- Ends the swing of a water monitor if its controller fails. Datum: the pan axis, and the middle of the travel.
- Turns with a stainless tube of 76 outside, and rests on that tube's 84 shoulder.
- Strikes a fixed lug with parallel sides, 20 wide, between radii of 44 and 54. The lug stands 6.5 high from a cover 0.5 below the shoulder.
- The controller halts at 90° to either side. The stop must not touch before that, and must hold by 93°.
- The drive can push with 100 N m.
- Always wet. 200 a year.

The lug stays still, so the stop is a ring with a wide gap in which the lug travels. I let it strike at 91°: 1° beyond the controller's limit and 2° short of the last angle allowed.

The gap's ends are not radial. Each is cut parallel to the lug's side as it stands at 91°, so they meet over the full face, 10.2 x 6 mm. The drive's 100 N m act there at 48 mm, so 2.1 kN make 34 MPa.

Inside the gap a band from 38.2 to 43 in radius keeps the ring closed round the tube and passes the lug with 1 mm to spare. The bore leaves 0.2 for the weld.

It is a flat shape, so a laser cuts it from 6 mm sheet. Stainless 304 welds to the tube and does not rust.

The part in build123d (millimetres):

```python
"""Pan stop."""

import math
from build123d import *

PIPE_D = 76
PAN_LIMIT = 90
STOP_LUG = (44, 54, 20)
STOP_T = 6
OVERRUN = 1


def polar(radius, angle, centre=(0, 0)):
    return centre[0] + radius * math.cos(math.radians(angle)), centre[1] + radius * math.sin(math.radians(angle))


def path(corners, closed=False):
    """A wire through (point, size) pairs; a corner is rounded to a positive size and chamfered by a negative one."""
    runs = []
    for k, (point, size) in enumerate(corners):
        here = Vector(point)
        if not size:
            runs.append((here, None, here))
            continue
        back, ahead = ((Vector(corners[i % len(corners)][0]) - here).normalized() for i in (k - 1, k + 1))
        half = math.radians(back.get_angle(ahead)) / 2
        reach = size / math.tan(half) if size > 0 else -size
        crown = here + (back + ahead).normalized() * (size / math.sin(half) - size)
        runs.append((here + back * reach, crown if size > 0 else None, here + ahead * reach))
    edges = []
    for k, (start, crown, end) in enumerate(runs):
        if crown is not None:
            edges.append(Edge.make_three_point_arc(start, crown, end))
        elif (end - start).length > 1e-6:
            edges.append(Edge.make_line(start, end))
        following = runs[(k + 1) % len(runs)][0]
        if (closed or k + 1 < len(runs)) and (following - end).length > 1e-6:
            edges.append(Edge.make_line(end, following))
    return Wire(edges)


def outline(points):
    """A face that looks up, through corners (x, y) or (x, y, size)."""
    face = Face(path([(p[:2], p[2] if len(p) > 2 else 0) for p in points], closed=True))
    return face if face.normal_at().Z > 0 else -face


travel = 2 * PAN_LIMIT

(inner, outer, width), swing = STOP_LUG, travel / 2 + OVERRUN
flank = [polar(reach, swing, polar(width / 2, swing + 90)) for reach in (inner - 6, 2 * outer)]
with BuildPart() as part:
    with BuildSketch():
        Circle(outer)
        add(outline([*flank, (2 * outer, 0), *[(x, -y) for x, y in reversed(flank)], (inner - 6, 0)]), mode=Mode.SUBTRACT)
        Circle(inner - 1)
        Circle(PIPE_D / 2 + 0.2, mode=Mode.SUBTRACT)
    extrude(amount=STOP_T)

result = part.part
```
